- Guides the sliding rod of a small air cylinder, keeps it from turning, and is the stop for its outward stroke.
- Datum: the shoulder in the front cover on which the bush stands, z = 0; measured rearward.
- Seat in the cover: 12 H7, from z = 0 to 5.5; the shoulder's hole is 8.5 mm.
- Rod: 7.93 mm round with two flats, 6.9 mm across; slides 10 mm at up to 300 mm/s.
- Stop washer on the rod: 11.5 mm outside, 7.5 mm inside; must be met at z = 7.
- Return spring: 12.9 mm inside, ends at z = 5.5 and needs centring there.
- Loads: 173 N at the stop, 10 N sideways, 59 N mm of twist.
- The rod may turn 3° each way at most. Nobody will oil it.
- 5,000 a year.

With no oiling in service, the bush carries its own: oil-filled sintered bronze, turned from bar. The side load is only 10 / (8 × 7) = 0.2 MPa.

The bore is 8 mm with two flats 7 mm apart, broached after a 6.8 mm pilot hole. The rod's flats are 3.9 mm wide and have 0.05 mm of play on each side in the loose bush. Pressing it in closes the bore by about 0.03 mm and leaves 0.035 mm on each side, so the rod turns 0.035 / 1.95 rad, about 1° each way.

Outside it is 12.04 mm, because the press fit alone resists the twist. The front end tapers by 0.15 mm a side over 0.6 mm, to start straight in the seat.

A length of 7 mm puts the rear face at the stop. The washer bears there on 45 mm², or 3.8 MPa. It also leaves 1.5 mm standing out of the seat, which centres the spring with 0.4 mm to spare all round.

The part in CadQuery (millimetres):

```python
"""Guide bush. Here z = 0 is the rear face, which meets the stop washer, and z runs forward to the cover's shoulder at z = 7."""

import cadquery as cq

EDGE = 0.3  # lead-ins and broken edges
FINE_EDGE = 0.15  # depth of the front taper, per side
BUSH_BORE = 8
BUSH_FLATS = 7
BUSH_PILOT = 6.8
BUSH_MOUTH = BUSH_BORE + 2 * EDGE
BUSH_SEAT = 12
BUSH_D = BUSH_SEAT + 0.04  # press fit; the cover is anodised with its seat plugged, so the seat keeps its size
BUSH_L = 7
BUSH_LEAD = 0.6


def double_d(d, across):
    """Sketch of a circle with two flats."""
    return cq.Sketch().circle(d / 2).rect(across, 2 * d, mode="i")


bush = (
    cq.Workplane("XZ")
    .polyline([(0, 0), (BUSH_D / 2, 0), (BUSH_D / 2, BUSH_L - BUSH_LEAD),
               (BUSH_D / 2 - FINE_EDGE, BUSH_L), (0, BUSH_L)])
    .close()
    .revolve(360, (0, 0), (0, 1))
    .faces("<Z").edges().chamfer(EDGE)
)

# Countersunk pilot hole, then the broached bore
for end in ("<Z", ">Z"):
    bush = bush.faces(end).workplane(origin=(0, 0, 0)).cskHole(BUSH_PILOT, BUSH_MOUTH, 90)
bush = bush.cut(cq.Workplane("XY").placeSketch(double_d(BUSH_BORE, BUSH_FLATS)).extrude(BUSH_L))

result = bush
```
